A robot's rear axle beam rocks 2 degrees to each side on one pin, which runs front to back through the beam and through a bushed block at each end. The pin is wanted for 20 robots a year.

Measured from the middle of the beam:
- the beam has a reamed 8 mm hole, 26 mm to each side;
- the bushes have 8 mm bores and run from 26.3 to 42.3 mm on each side;
- the outer faces of the blocks lie at 42.3 mm;
- the pin must stay in place without being fixed to the beam or the bushes, and must come out for service;
- in the worst case the wheels push the beam up with 441 N, 44 mm behind its middle.

It works indoors, oiled by the bushes.

The wheels push behind the rear bush. Taken about the front one, that puts 441 x 78.3 / 68.6 = 503 N on the rear bush, whose middle is 8.3 mm from the beam's edge. This bends the pin with 4.2 N m, or 83 MPa at 8 mm diameter. Ordinary bright bar is strong enough, and stainless 303 will not rust in the bushes.

The bar's own h9 surface, about 7.98 mm, runs in the 8 mm bores, so the length needs no turning. The bar is sawn, and each end is faced, chamfered 0.5 mm and grooved close to the collet.

Two circlips keep it in. Their grooves are 7.6 mm in diameter and start 42.6 mm from the middle, which leaves 0.3 mm of play outside each block. The pin goes on for 3 mm past each circlip's seat, so that the groove has a solid shoulder. That makes it 91.2 mm long. With one circlip off, it slides out.

The model, in CadQuery:

```python
"""Pivot pin."""

import cadquery as cq

EDGE = 0.5
CLIP_GROOVE, CLIP_T = 7.6, 0.8
CLIP_PLAY = 0.1
BEAM_IN = 85
BEAM_OUT = 137
PIVOT_D = 8
PIVOT_PLAY = 0.3
BUSH_L = 14
BUSH_FLANGE_T = 2
PIVOT_BLOCK = (36, 28, BUSH_L)
PIVOT_STANDOFF = PIVOT_PLAY + BUSH_FLANGE_T  # from an edge of the beam to its pivot block
PIN_GRIP = BEAM_OUT - BEAM_IN + 2 * (PIVOT_STANDOFF + PIVOT_BLOCK[2] + PIVOT_PLAY)
PIN_TIP = 3  # beyond each circlip's face


def clip_groove(groove, t, top):
    """A circlip's groove in a shaft along z, from top downward."""
    return (
        cq.Workplane("XY", origin=(0, 0, top))
        .circle(groove)
        .circle(groove / 2)
        .extrude(-(t + CLIP_PLAY))
    )


PIN_R, PIN_END = (PIVOT_D - 0.02) / 2, PIN_GRIP / 2 + PIN_TIP  # h9 bright bar

pin = cq.Workplane("XY").circle(PIN_R).extrude(PIN_END, both=True).edges("<Z or >Z").chamfer(EDGE)
for top in (-PIN_GRIP / 2, PIN_GRIP / 2 + CLIP_T + CLIP_PLAY):
    pin = pin.cut(clip_groove(CLIP_GROOVE, CLIP_T, top))

result = pin
```
